This leg carries a water pump and slides 500 mm down out of a square mast with an 88 mm bore. Heights are from the axis of the 16 mm pin by which a lift cylinder moves it: the pump's 12 mm seat plate is fixed round the leg from 31 mm up, the mast's closed top is 785 mm up when raised, and the mast's guide pads, about 9 mm thick on each side, are centred 86 mm up when raised and 586 mm up when lowered. The cylinder, 46 mm across, hangs inside the leg; four guide pucks, 50 mm long and each held by two M6 screws 26 mm apart in line with the leg, ride on its top. A collision can push with 10 kN, level, 227 mm below the pin. It works in silty water; 120 are needed a year.

The leg has to pass between the pads and still swallow the cylinder. A 70 x 70 x 6 hollow section in S355 does both: 9 mm is left on each side for pads and play, and the 58 mm bore clears the cylinder by 6 mm all round.

The collision decides the steel. With the leg lowered, 10 kN acts 813 mm below the mast's pads, which is 8.1 kN m and about 300 MPa. S355 stays below yield, though with little in hand; S235 would bend.

The tube is sawn to 830 mm. It ends 5 mm below the mast's closed top when raised, so the pucks sit as far as possible from the mouth pads. The lower end is 50 mm below the pin.

Two M6 threads in each face, centred 25 mm from the top, hold the pucks. The pin's cross hole is 16.25 mm.

The model, in CadQuery:

```python
"""Leg tube, drawn raised. z = 0 is the ground, 415 below the pin's axis."""

import cadquery as cq

LEFT, RIGHT = -1, 1
SIDES = (LEFT, RIGHT)
MAST_PAD_SIZE = (50, 46)
LEG_PUCK_SCREW_X = 13
MAST_PAD_INSET = MAST_PAD_SIZE[0] / 2
LEG_PUCK_SCREWS = [(0, s * LEG_PUCK_SCREW_X) for s in SIDES]
LEG_SIZE = 70
LEG_WALL = 6
LEG_Z = (365, 1195)
LIFT_PIN_HOLE = 16.25
LIFT_PIN_Z = 415


def box_section(w, h, wall, z, length):
    """Cold-formed hollow section, EN 10219."""
    plane = cq.Workplane("XY", origin=(0, 0, z))
    outside = plane.rect(w, h).extrude(length).edges("|Z").fillet(2 * wall)
    inside = plane.rect(w - 2 * wall, h - 2 * wall).extrude(length).edges("|Z").fillet(wall)
    return outside.cut(inside)


def span(pair):
    return pair[1] - pair[0]


def cross_holes(d, plane, z, points):
    """Cutters right through the tube, normal to the plane."""
    return cq.Workplane(plane, origin=(0, 0, z)).pushPoints(points).circle(d / 2).extrude(LEG_SIZE, both=True)


leg = box_section(LEG_SIZE, LEG_SIZE, LEG_WALL, LEG_Z[0], span(LEG_Z))
for plane in ("XZ", "YZ"):
    leg = leg.cut(cross_holes(6, plane, LEG_Z[1] - MAST_PAD_INSET, LEG_PUCK_SCREWS))
leg = leg.cut(cross_holes(LIFT_PIN_HOLE, "XZ", LIFT_PIN_Z, [(0, 0)]))

result = leg
```
